A cable-driven shoulder joint on an arm exoskeleton has a pulley between two flat plates. We need the fixed filler that closes the rim's front and top and takes the cable sheath's thrust.

The origin is the joint's axis; x points up the arm, y forward.
- The plates are 14 mm apart: a disc of 72 mm radius, with an ear 60 mm wide up to x = 115 and another, as wide, down to x = -88.
- Pulley: 57 mm radius over its rim.
- Two M5 bolts pass at (98, 22) and (88, -22).
- An M6 sheath adjuster sits at (111, 20). Its wire runs down and aft, 39 degrees from the arm's line, to a 55 mm radius. Thrust: 750 N.
- The wire's end barrel, 4.5 x 12 mm, must get past the pulley's rim.
- The arm member fills y = ±27 below the pulley.
- A removable cover takes the rim behind y = 0 below the axis, and behind y = -38 above it.
- 10 a year.

Thrust and bolts set the material. Thirteen millimetres of M6 thread carry 750 N at about 7 MPa, and the two bolts press on the 14 mm thickness with some 5 MPa. Acetal bears both at half the weight of aluminium, and at ten a year it is milled from plate.

The piece fills the gap between the plates. Its inside is cut to 58 mm radius, which clears the pulley by 1 mm. Toward the arm its front leg stops at y = 27.2, so the arm member slides in with 0.2 mm to spare.

The ear's corner is cut square to the wire, so that the adjuster's nut sits flat. Behind 22 mm of thread the bore opens into a way 12 mm wide. There the barrel can be moved aside, past the pulley's rim. A 7 mm slot along the arc lightens the rim and leaves 3.5 mm of wall on either side.

CAD program (CadQuery, mm):

```python
"""Shoulder guard."""

import math
import cadquery as cq

M5_CLEAR = 5.5
CASE_GAP = 14
EAR_HALF = 30
ROOT_HALF = 27
ROOT_PLAY = 0.2
CASE_IN = CASE_GAP / 2
SHOULDER_R, SHOULDER_EARS, SHOULDER_WIRE, SHOULDER_SEAT = 72, (-88, 115), 55, (111, 20)
SHOULDER_BOLTS = [(98, 22), (88, -22)]
SEAT_DEEP, GUARD_SCREW = 22, (65, -61)
COVER_Y = -38
RIM_SLOT = 7
GUARD_SLOT = (35, 148)
PULLEY_RIM = 2
GUARD_GAP = 1


def wire_heading(seat, radius):
    """The way that a wire leaves its seat to meet the pulley's far side."""
    x, y = seat
    angle = math.atan2(-y, -x) + math.copysign(math.asin(radius / math.hypot(x, y)), y)
    return (math.cos(angle), math.sin(angle), 0)


SHOULDER_HEADING = wire_heading(SHOULDER_SEAT, SHOULDER_WIRE)
WIRE_PLANE = cq.Plane(origin=(*SHOULDER_SEAT, 0), xDir=SHOULDER_HEADING, normal=(0, 0, 1))


def shoulder_outline():
    left, right = SHOULDER_EARS[0] + 3, SHOULDER_EARS[1]
    ears = (
        cq.Workplane("XY")
        .center((left + right) / 2, 0)
        .rect(right - left, 2 * EAR_HALF)
        .extrude(CASE_IN, both=True)
    )
    # What is cut from a corner so that an adjuster's nut sits square to its wire.
    facet = cq.Workplane(WIRE_PLANE).center(-6, 0).rect(12, 26).extrude(CASE_IN, both=True)
    return (
        cq.Workplane("XY")
        .circle(SHOULDER_R)
        .extrude(CASE_IN, both=True)
        .union(ears)
        .edges("|Z")
        .filter(lambda e: abs(e.Center().x) < SHOULDER_R - 1)
        .fillet(12)
        .cut(facet)
        .edges(cq.selectors.NearestToPointSelector((right, -EAR_HALF, 0)))
        .fillet(8)
    )


def shoulder_rim():
    """The rim between a case's plates: close round the pulley, and open where the arm link comes in."""
    pulley = cq.Workplane("XY").circle(SHOULDER_WIRE + PULLEY_RIM + GUARD_GAP).extrude(CASE_IN, both=True)
    link = (
        cq.Workplane("XY")
        .center(-SHOULDER_R, 0)
        .rect(2 * SHOULDER_R, 2 * (ROOT_HALF + ROOT_PLAY))
        .extrude(CASE_IN, both=True)
    )
    return shoulder_outline().cut(pulley).cut(link)


def cover_zone():
    far = 2 * SHOULDER_R
    return (
        cq.Workplane("XY")
        .polyline([(0, 0), (-far, 0), (-far, -far), (far, -far), (far, COVER_Y), (0, COVER_Y)])
        .close()
        .extrude(CASE_IN, both=True)
    )


def wire_way(long, wide):
    return (
        cq.Workplane(WIRE_PLANE)
        .center(SEAT_DEEP + long / 2, 0)
        .slot2D(long, wide)
        .extrude(CASE_IN, both=True)
    )


def rim_slot(start, end):
    def polar(radius, angle):
        return (radius * math.cos(math.radians(angle)), radius * math.sin(math.radians(angle)))

    inner, outer = GUARD_SCREW[0] - RIM_SLOT / 2, GUARD_SCREW[0] + RIM_SLOT / 2
    middle = (start + end) / 2
    return (
        cq.Workplane("XY")
        .moveTo(*polar(outer, start))
        .threePointArc(polar(outer, middle), polar(outer, end))
        .tangentArcPoint(polar(inner, end), relative=False)
        .threePointArc(polar(inner, middle), polar(inner, start))
        .tangentArcPoint(polar(outer, start), relative=False)
        .close()
        .extrude(CASE_IN, both=True)
    )


bolts = cq.Workplane("XY").pushPoints(SHOULDER_BOLTS).circle(M5_CLEAR / 2).extrude(CASE_IN, both=True)
seat = (
    cq.Workplane(cq.Plane(origin=(*SHOULDER_SEAT, 0), xDir=(0, 0, 1), normal=SHOULDER_HEADING))
    .circle(6 / 2)
    .extrude(SEAT_DEEP + 3)
)

guard = (
    shoulder_rim()
    .cut(cover_zone())
    .cut(wire_way(72, 12))  # lets the barrel pass the pulley's rim
    .cut(rim_slot(*GUARD_SLOT))
    .cut(bolts)
    .cut(seat)
)

result = guard
```
